- Rigid lower part of a lamp's arm, standing in a plastic clamp and carrying a gooseneck. It is in full view and handled daily.
- Datum: the shoulder that bears on the clamp, z = 0, up positive.
- Below it lie, in order: a square key washer, 2 mm thick, with a hole 8.4 mm long and 6.7 between its flats; a plastic floor, 3.5 mm; a washer, 1.6 mm; and an M8 x 1 nut, 3 mm high. The key washer must stop the stem from turning.
- At z = 78 begins a steel sleeve that holds the gooseneck. Its foot is bored 9 mm, 10 deep, and is joined to the stem for good.
- A 4 mm sheathed cable is pulled through after assembly.
- Worst bending at the shoulder is 1.1 N m, with the lamp held straight out.
- Yearly need: 50,000.

Steel tube suits this best: it is stiff, hollow for the cable, and takes both thread and chrome. I turn it from S355, 10 mm across with a 5 mm bore, which leaves the 4 mm cable free. Both mouths open to 6 mm so that no edge cuts the sheath.

The stack below the shoulder is 2 + 3.5 + 1.6 + 3 = 10.1 mm, so the stud is 11 mm long. Two milled flats, 6.6 mm apart, run along all of it and pass through the key washer with 0.1 mm of play. A plain land of 2.2 mm fills the washer, and then comes a relief, 6.7 mm across, where the thread runs out.

That relief is the weakest section. Its modulus is π(6.7⁴ - 5⁴) / (32 x 6.7) = 20 mm³, so 1.1 N m gives about 55 MPa, far below the steel's 355.

At the top, a spigot 8.9 mm across and 10 long leaves a thin gap in the sleeve's bore for braze.

CAD program (CadQuery, mm):

```python
"""Stem tube."""

import cadquery as cq

THREAD_D = 8
THREAD_L = 11
WIRE_BORE = 5
RELIEF_D = 6.7
RELIEF_L = 2
BORE_MOUTH = 6
KEY_T = 2
FLATS_AF = 6.6
KEY_LAND = KEY_T + 0.2
TUBE_D, TUBE_L = 10, 78
SPIGOT_D = 8.9
SPIGOT_L = 10


def turned(*profile):
    """A solid of revolution about z, from (radius, z) corners."""
    return cq.Workplane("XZ").polyline(profile).close().revolve(360, (0, 0), (0, 1))


def stud(land=0):
    """The threaded end below a shoulder at z = 0, from the bore outward, with a plain land before the thread's relief."""
    tip = (WIRE_BORE / 2, (BORE_MOUTH - WIRE_BORE) / 2 - THREAD_L), (BORE_MOUTH / 2, -THREAD_L), (THREAD_D / 2 - 0.6, -THREAD_L), (THREAD_D / 2, 0.6 - THREAD_L)
    return *tip, (THREAD_D / 2, -land - RELIEF_L), (RELIEF_D / 2, -land - RELIEF_L), (RELIEF_D / 2, -land), (THREAD_D / 2, -land)


top = TUBE_L + SPIGOT_L
mouth = (BORE_MOUTH / 2, top), (WIRE_BORE / 2, top - (BORE_MOUTH - WIRE_BORE) / 2)
tube = turned(*stud(KEY_LAND), (THREAD_D / 2, 0), (TUBE_D / 2, 0), (TUBE_D / 2, TUBE_L), (SPIGOT_D / 2, TUBE_L), (SPIGOT_D / 2, top - 1), (SPIGOT_D / 2 - 0.3, top), *mouth)

# two flats for the key washer
flats = (
    cq.Workplane("XY")
    .rarray(1, FLATS_AF + THREAD_D, 1, 2)
    .rect(THREAD_D, THREAD_D)
    .extrude(-THREAD_L)
)

result = tube.cut(flats)
```
